A wafer table has to stand above its carriage, with the middle left open for an ejector. Angles are from the x axis, heights from the carriage's top.

- The carriage has a window that reaches 151.3 mm from the centre; do not cover it.
- Air tubes pass outside, from radius 166 on.
- Long M4 screws come down through the table into the carriage on radius 159, at 30° and every 60° on.
- Locating holes for 4 mm pins, also on radius 159: carriage at 5° and 175°, table at 0° and 180°.
- Cylinders 42 mm long hang from the table's underside, over rails whose tops are 15 mm below the carriage's top. Leave at least 5 mm between them, but keep the table low. The cylinders also cross bumpers whose tops are 12 mm below the carriage's top, and must clear these.
- It carries less than 10.6 kg, moved at 0.5 m/s².
- 20 a year.

Between radius 151.3 and 166 there is room for a closed ring, and a ring holds the table up evenly. Separate posts would each need matching to length. I turn it from 6061-T6 tube with a thicker wall, to 328 mm outside and 308 inside, part it off, then drill and ream from both faces. It is anodised.

Height follows from the cylinders: 42 − 15 + 5 = 32 mm at least. I take 33 mm, which leaves 6 mm over the rails and 33 − 42 + 12 = 3 mm over the bumpers.

The wall is 10 mm, so a 4.5 mm screw hole on the middle radius keeps 2.75 mm on each side. The load is far below what that section can bear. Six plain holes let one set of screws clamp table, riser and carriage together.

The riser holds its own pins: two pressed into each face, in holes 8 mm deep. Each upper pin stands 5° from the lower one on its side: the upper pair at 0° and 180°, the lower at 5° and 175°.

The part in CadQuery (millimetres):

```python
"""Riser."""

import math
import cadquery as cq

lead_in = 0.4
tight = -0.02
riser_d, riser_wall, riser_h = 328, 10, 33
CLEAR = {3: 3.4, 4: 4.5, 5: 5.5, 8: 9}


def polar(r, angle, z, about=(0, 0)):
    return about[0] + r * math.cos(math.radians(angle)), about[1] + r * math.sin(math.radians(angle)), z


def at_z(points, z):
    return [(x, y, z) for x, y, _ in points]


riser_screw_at = [polar((riser_d - riser_wall) / 2, 30 + 60 * k, 0) for k in range(6)]
riser_dowel_at, table_dowel_at = ([polar((riser_d - riser_wall) / 2, a, 0) for a in (180 - off, off)] for off in (5, 0))

# Blind reamed hole with a lead-in, going up from its mouth at the origin
dowel_d, dowel_depth = 4 + tight, 8
drill_r = round(dowel_d) / 2 - 0.1
dowel_hole = (
    cq.Workplane("XZ")
    .polyline([
        (0, 0),
        (dowel_d / 2 + lead_in, 0),
        (dowel_d / 2, lead_in),
        (dowel_d / 2, dowel_depth),
        (drill_r, dowel_depth),
        (drill_r, dowel_depth + 0.6),
        (0, dowel_depth + 0.6),
    ])
    .close()
    .revolve(360, (0, 0, 0), (0, 1, 0))
)

riser = (
    cq.Workplane("XY")
    .circle(riser_d / 2)
    .circle(riser_d / 2 - riser_wall)
    .extrude(riser_h)
    .edges("%CIRCLE")
    .chamfer(lead_in)
)
riser = riser.cut(
    cq.Workplane("XY").pushPoints(riser_screw_at).circle(CLEAR[4] / 2).extrude(riser_h)
)
for p in riser_dowel_at:
    riser = riser.cut(dowel_hole.translate(p))
for p in at_z(table_dowel_at, riser_h):
    riser = riser.cut(dowel_hole.mirror("XY").translate(p))

result = riser
```
